We need the face of a toy puppy's head, a rounded shell about 82 mm wide and 92 mm high; 100,000 a year, for indoor play. Measured from the flat joint with the back of the head (y sideways, z up, from the head's axis), it takes four 2.3 mm screws from behind at y ±29, z 4 and y ±15, z -27; at the upper two, an ear's tab, 2.4 x 9 mm, lies across the joint, from 1.1 mm ahead of it to 1.3 mm behind. It also carries a nose with a 5 mm stub, which seats 39.7 mm ahead at z -23 and is pulled with 90 N, a drop-shaped lens 32 wide and 26 high with its foot at z 7, held from inside by its flange, and behind the lens a 47 x 11 mm lamp board, 9.7 mm ahead of the joint, with screws at y ±20, z 18.

The face must hold nose, lens, lamps and ears. I mould it in ABS with a 1.8 mm wall and put the joint at the head's widest section, so the shell draws straight off its core.

A lip 1.3 mm high locates the back half. Four 4.6 mm posts with 1.8 mm pilots take the screws from behind, and slots in the rim let the ear tabs through with 0.15 mm of play above and below.

The nose stub sits in a 5.3 mm recess, and its screw comes from inside through a floor 3.5 mm thick. At 90 N the screw's 4.4 mm head presses on 10.3 mm² round its 2.5 mm hole, so 8.7 MPa.

The lens opening widens toward the inside, so the core forms it and the lens goes in from behind. Two more posts hold the lamp board, which then keeps the lens in place.

CAD program (CadQuery, mm):

```python
"""Head front. It faces -x; x = 0 lies on the flat back of the whole head, 25.3 mm behind the joint."""

import math
import cadquery as cq

HEAD = ((-66, -13, -68, -35, 18, 0), (-54, -5, -60, -47, 29, 0.05), (-60, 25, -43, -51, 34, 0.2), (-41, 38, -41, -52, 39, 0.05),
        (-25, 40, -25, -53, 42, 0.05), (-11, 38, -11, -52, 39, 0.05), (4, 23, 4, -33, 36, 0.05))
FULL = 2.3
WALL = 1.8
DRAFT = 0.6
LIP = 1.3
LIP_IN = 0.97
PILOT = 1.8
CLEAR = 2.5
POST = 4.6
HEAD_SPLIT = (HEAD[3][0] + 4 * HEAD[4][0] + HEAD[5][0]) / 6  # its widest section
HEAD_SCREWS = [(-29, 4), (29, 4), (-15, -27), (15, -27)]  # y, z on the head; the first two also hold the ears
EAR_TAB = (2.4, 9, 24.5)  # thick, wide, and how near the middle it reaches
NOSE_Z, NOSE_SEAT, NOSE_PAD = -23, -65, -61.5
LENS = [(0, 7), (9, 10.5), (14.5, 16), (16, 22.5), (12, 29), (0, 33)]  # half of the forehead lens, y and z on the head
PANE_DRAFT = 0.02
HEAD_LAMP_X = -35
HEAD_LAMP_Z = 18
LEAD_IN = 0.3
LAMP_PITCH = 40
LEAN = math.tan(math.radians(DRAFT))


def row_at(t):
    """The section at t (0 to 1) along the head: middle x and z, pear, half outline in x and z, half width."""
    rows = [((xa + xb) / 2, (za + zb) / 2, pear, (xa - xb) / 2, (za - zb) / 2, half) for xa, za, xb, zb, half, pear in HEAD]
    first = rows[0]
    beyond = tuple(2 * a - b for a, b in zip(rows[-1], rows[-2]))
    rows = [(*first[:3], *(-v for v in first[3:])), (*first[:3], 0, 0, 0), *rows, beyond]
    k = min(max(int(t * (len(rows) - 3)), 0), len(rows) - 4)
    f = t * (len(rows) - 3) - k
    pulls = ((1 - f) ** 3, 3 * f**3 - 6 * f**2 + 4, -3 * f**3 + 3 * f**2 + 3 * f + 1, f**3)
    return [sum(p * v for p, v in zip(pulls, column)) / 6 for column in zip(*rows[k:k + 4])]


def skin_point(t, turn):
    x, z, pear, hx, hz, half = row_at(t)
    c, s = math.cos(math.radians(turn)), math.sin(math.radians(turn))
    reach = (abs(c) ** FULL + abs(s) ** FULL) ** (-1 / FULL)
    u, v = reach * c, reach * s
    return cq.Vector(x + hx * u, half * v * (1 - pear * u), z + hz * u)


def skin_ring(t, count=28, step=0.002):
    """Points round the section at t, each with its outward normal."""
    turns = [90 + 360 * k / count for k in range(count)]
    points = [skin_point(t, a) for a in turns]
    normals = [(skin_point(t + step, a) - skin_point(t - step, a)).cross(skin_point(t, a + 1) - skin_point(t, a - 1)).normalized() for a in turns]
    way = math.copysign(1, sum(n.dot(p - points[k - count // 2]) for k, (p, n) in enumerate(zip(points, normals))))
    return [(p, n * way) for p, n in zip(points, normals)]


def stations():
    spans = len(HEAD)
    first = 0.1 / spans
    return [first + (1 - first) * k / (4 * spans) for k in range(4 * spans + 1)]


def closed_spline(points, seam=3):
    """A smooth ring through the points, in two unequal edges so that a loft can't twist."""
    count = len(points)

    def way(k):
        return (points[(k + 1) % count] - points[k - 1]) * (2 / 3) - (points[(k + 2) % count] - points[k - 2]) * (1 / 12)

    return cq.Wire.assembleEdges([
        cq.Edge.makeSpline(
            [points[k % count] for k in range(a, b + 1)],
            tangents=[way(a) * (1 / step), way(b % count) * (1 / step)],
            parameters=[step * k for k in range(b - a + 1)],
            scale=False,
        )
        for a, b, step in ((0, seam, 1), (seam, count, 2))
    ])


def body(wall=0.0):
    """The solid inside the skin, or inside a wall of that thickness under it."""
    rings = [[p - n * wall for p, n in skin_ring(t)] for t in stations()]
    for ring in (rings[0], rings[-1]):
        quarter, middle = len(ring) // 4, sum(ring, cq.Vector()) * (1 / len(ring))
        normal = (ring[0] - ring[2 * quarter]).cross(ring[quarter] - ring[3 * quarter]).normalized()
        ring[:] = [p - normal * (p - middle).dot(normal) for p in ring]
    return cq.Workplane(obj=cq.Solid.makeLoft([closed_spline(ring) for ring in rings]))


def post(at, d, root, tip):
    """A round boss, or the steel of a round well: d across at its tip, and wider toward its root by the draft."""
    length = abs(root - tip)
    way = math.copysign(1, root - tip)
    return cq.Workplane(obj=cq.Solid.makeCone(d / 2, d / 2 + length * LEAN, length, cq.Vector(tip, *at), cq.Vector(way, 0, 0)))


def bore(at, d, start, end):
    return cq.Workplane("YZ", origin=(start, *at)).circle(d / 2).extrude(end - start)


def lead_in(at, d, mouth, end, size=LEAD_IN):
    """The chamfer at the mouth of a hole that runs toward end."""
    way = math.copysign(1, end - mouth)
    return cq.Workplane(obj=cq.Solid.makeCone(d / 2 + size + 0.1, d / 2 - 0.2, size + 0.3, cq.Vector(mouth - way * 0.1, *at), cq.Vector(way, 0, 0)))


def pilot(at, mouth, end, d=PILOT):
    """The cored hole in which a tapping screw cuts its thread."""
    return post(at, d - 2 * abs(end - mouth) * LEAN, mouth, end).union(lead_in(at, d, mouth, end))


def between(start, end):
    """All that lies between two heights."""
    return cq.Workplane("YZ", origin=(start, 0, 0)).rect(400, 400).extrude(end - start)


def lamp_screws():
    return [way * LAMP_PITCH / 2 for way in (-1, 1)]


def lens_outline(x):
    middle, size = (LENS[0][1] + LENS[-1][1]) / 2, LENS[-1][1] - LENS[0][1]
    wider = 1 + 2 * (x + 50) * PANE_DRAFT / size
    half = [(y * wider, middle + (z - middle) * wider) for y, z in LENS]
    return [*half, *((-y, z) for y, z in half[-2::-1])]


def lens_prism():
    """The drop-shaped outline of the forehead lens, along the head's axis."""
    start, end = -29, -73
    return (
        cq.Workplane("YZ", origin=(start, 0, 0))
        .spline(lens_outline(start), makeWire=True)
        .workplane(offset=end - start)
        .spline(lens_outline(end), makeWire=True)
        .loft(ruled=True)
    )


def ear_tab(grow=0.0, reach=45, above=0.0):
    thick, wide, inner = EAR_TAB
    x, z = HEAD_SPLIT + LIP - thick / 2, HEAD_SCREWS[0][1]
    half = thick / 2 + (reach - HEAD_SCREWS[1][0]) * LEAN
    return (
        cq.Workplane("XZ", origin=(x + above / 2, reach, z))
        .rect(2 * half + above, wide + 2 * grow)
        .extrude(reach - inner + grow, taper=DRAFT)
    )


def nose_seat():
    return bore((0, NOSE_Z), POST + 0.7, -70, NOSE_SEAT)


# Eyes, brows and mouth are printed, and left off.
room = body(WALL)
for at in HEAD_SCREWS:
    room = room.cut(post(at, POST, -70, HEAD_SPLIT + 3))
for y in lamp_screws():
    room = room.cut(post((y, HEAD_LAMP_Z), POST - 0.2, -70, HEAD_LAMP_X))
room = room.cut(post((0, NOSE_Z), 7.5, -70, NOSE_PAD))

front = body().intersect(between(-80, HEAD_SPLIT))
front = front.union(body(LIP_IN).intersect(between(HEAD_SPLIT, HEAD_SPLIT + LIP)))
front = front.cut(room)

tab = ear_tab(0.15, above=1)
front = front.cut(lens_prism()).cut(tab).cut(tab.mirror("XZ"))
for at in HEAD_SCREWS:
    front = front.cut(pilot(at, HEAD_SPLIT + LIP, HEAD_SPLIT - 9))
for y in lamp_screws():
    front = front.cut(pilot((y, HEAD_LAMP_Z), HEAD_LAMP_X, HEAD_LAMP_X - 8))
front = front.cut(nose_seat()).cut(bore((0, NOSE_Z), CLEAR, -70, NOSE_PAD))

result = front
```
